A planetary reducer has to sit on top of a carriage's bored nose, centred over a shaft. We need the adapter between them.

Datum: the nose's top face and bore axis. The nose has a 70 mm bore and four M5 threads on an 82 mm circle, 22.5 degrees off the reducer's sides. The reducer has a 40 mm spigot, 3 mm long, and four M5 threads, 8 mm deep, on a 52 mm circle at 45 degrees. Higher up it carries a motor plate 60 mm square. A rotating coupling, 55 mm across, ends 4 mm below the datum. A sheet shield leaves 98 mm across.

Torque reaches 45 N m, and reducer and motor weigh about 2.6 kg. The flange must lift off together with them. The carriage takes its protective earth from the reducer's housing, through the flange. 300 a year, under a cover with some oil mist.

Two spigot fits on one axis make this a lathe part: 6061, turned, drilled and anodised, with the top face and the face on the nose masked. Anodising insulates, and the carriage's protective earth passes through these two bare faces. A 69.96 mm spigot, 3 mm long, enters the nose, and a 40 mm bore takes the reducer. It ends 1 mm above the coupling.

The coupling turns right under the reducer's screws, so their heads are sunk 5.5 mm into the spigot side. That leaves 5.5 mm under each head, and an M5 x 12 screw reaches 6.5 mm into the 8 mm thread. Counterbores of 11 mm would leave a web of only 26 - 5.5 - 20 = 0.5 mm to the 40 mm bore, and none at its lower chamfer, so the cutter could tear it. They are cut to 10 mm: that leaves 1 mm, and 0.5 mm at the chamfer, and the 8.5 mm heads still go in.

The outer screws go in from above. On the 82 mm circle at 22.5 degrees they stand 37.9 mm out, beside the motor plate's edge at 30 mm, so a straight key reaches them. At 45 N m the inner screws carry most, 45 / 0.026 / 4 = 433 N each, which friction holds. The plate is 8 mm thick and 94 mm across, inside the shield.

The part in build123d (millimetres):

```python
"""Reducer flange. Origin on the face that meets the carriage. Its top is a planetary 60 mount, and it lifts off with reducer and servo."""

import math
from build123d import *

NOSE_BORE = 70
SPIGOT_H = 3
SPIGOT_PLAY = 0.04
SPIGOT_D = NOSE_BORE - SPIGOT_PLAY
REDUCER_SPIGOT = 40
REDUCER_CIRCLE = 52
MOUNT_D, MOUNT_T, MOUNT_SINK = 94, 8, 5.5  # reducer flange; the reducer's screws are sunk above the coupling
MOUNT_CIRCLE, MOUNT_ANGLE = 82, 22.5  # its screws stand beside the motor plate, so that a straight key reaches them
CLEAR = {3: 3.4, 4: 4.5, 5: 5.5, 6: 6.6, 8: 9}
SINK_D = 10  # counterbore for M5 cap screws; leaves a web of 1 to the reducer's bore
DOWN = (Align.CENTER, Align.CENTER, Align.MAX)
RIGHT = (1, 0, 0)
REAR = (0, 1, 0)
BELOW = (0, 0, -1)
CUT = Mode.SUBTRACT


def polar(r, angle):
    return r * math.cos(math.radians(angle)), r * math.sin(math.radians(angle))


def circle(d, count, start=0):
    return [polar(d / 2, start + 360 * k / count) for k in range(count)]


def at(point, way):
    """A place whose z points the given way."""
    return Location(Plane(origin=point, z_dir=way, x_dir=REAR if way[0] else RIGHT))


def turned(*profile, mode=Mode.ADD):
    """Revolves points of (diameter, z) about the z axis."""
    with BuildSketch(Plane.XZ) as section:
        Polygon(*[(d / 2, z) for d, z in profile], align=None)
    revolve(section.sketch, Axis.Z, mode=mode)


def drilled(d, depth):
    Cylinder(d / 2, depth, align=DOWN, mode=CUT)


REDUCER_SCREWS, MOUNT_SCREWS = circle(REDUCER_CIRCLE, 4, 45), circle(MOUNT_CIRCLE, 4, MOUNT_ANGLE)

with BuildPart() as flange:
    turned((REDUCER_SPIGOT + 1, -SPIGOT_H), (SPIGOT_D - 1, -SPIGOT_H), (SPIGOT_D, 0.5 - SPIGOT_H), (SPIGOT_D, 0), (MOUNT_D - 1, 0), (MOUNT_D, 0.5), (MOUNT_D, MOUNT_T - 0.5),
           (MOUNT_D - 1, MOUNT_T), (REDUCER_SPIGOT + 1, MOUNT_T), (REDUCER_SPIGOT, MOUNT_T - 0.5), (REDUCER_SPIGOT, 0.5 - SPIGOT_H))
    with Locations([at((*p, -SPIGOT_H), BELOW) for p in REDUCER_SCREWS]):
        drilled(CLEAR[5], SPIGOT_H + MOUNT_T)
        drilled(SINK_D, MOUNT_SINK)
    with Locations([(*p, MOUNT_T) for p in MOUNT_SCREWS]):
        drilled(CLEAR[5], MOUNT_T)

result = flange.part
```
